A backup unit's circuit board receives a host power pin from below, through a sprung contact that is pressed in after soldering. This part holds that contact and passes its current to the board. Heights are from the board's top face.

- Board: 1.6 mm thick, plated hole 4.2 mm.
- Pin: 2.2 mm across; it may rise past 3.4 mm.
- Contact: its 4 mm flange seats 4.4 mm below. Above that is a press-fit head 3.34 mm across, then fingers tapering to 2.95 mm, with their tips at +2.8 mm.
- A finger may open by 0.1 mm and must then be stopped.
- A guide with a 4.05 mm bore slides on below the board.
- Solder must not reach the fingers.
- 20 A; 100,000 a year.

Solder would creep through any slit, so the wall is a closed tube. It is turned from free-cutting tellurium copper and silvered.

A 4.6 mm collar rests on the board around the 4.2 mm hole. The 4 mm shank runs 4.4 mm down to seat the flange and fits the guide's bore.

All bores are cut from below. The first 4.6 mm is 3.3 mm across and grips the head with 0.04 mm of interference. Above it, 3.15 mm leaves each finger tip its 0.1 mm of travel. A 0.4 mm lip at the top has a 2.7 mm hole, so a long pin can pass.

The thinnest shank section is π/4 × (4² − 3.3²) = 4.0 mm², or 5 A/mm² at 20 A.

The model, in OpenSCAD:

```openscad
/* Socket. The collar sits on the board at z = 0. The wall is closed, so no solder gets in; the bore is the fingers' stop. */

$fn = 96;

post_d = 3.8;
post_h = 3.4;
post_bore = 2.7;
collar_d = 4.6;
collar_h = 0.5;
shank_d = 4;
shank_l = 4.4;
seat_d = 3.3;
seat_l = 4.6;
stop_d = 3.15;
lip_t = 0.4;

eps = 0.01;

module body() {
    cylinder(d = post_d, h = post_h);
    cylinder(d = collar_d, h = collar_h);
    translate([0, 0, -shank_l])
        cylinder(d = shank_d, h = shank_l + eps);
}

module socket() {
    difference() {
        body();
        translate([0, 0, -shank_l - eps]) {
            cylinder(d = post_bore, h = shank_l + post_h + 2 * eps);
            cylinder(d = stop_d, h = shank_l + post_h - lip_t + eps);
            cylinder(d = seat_d, h = seat_l + eps);
        }
    }
}

socket();
```
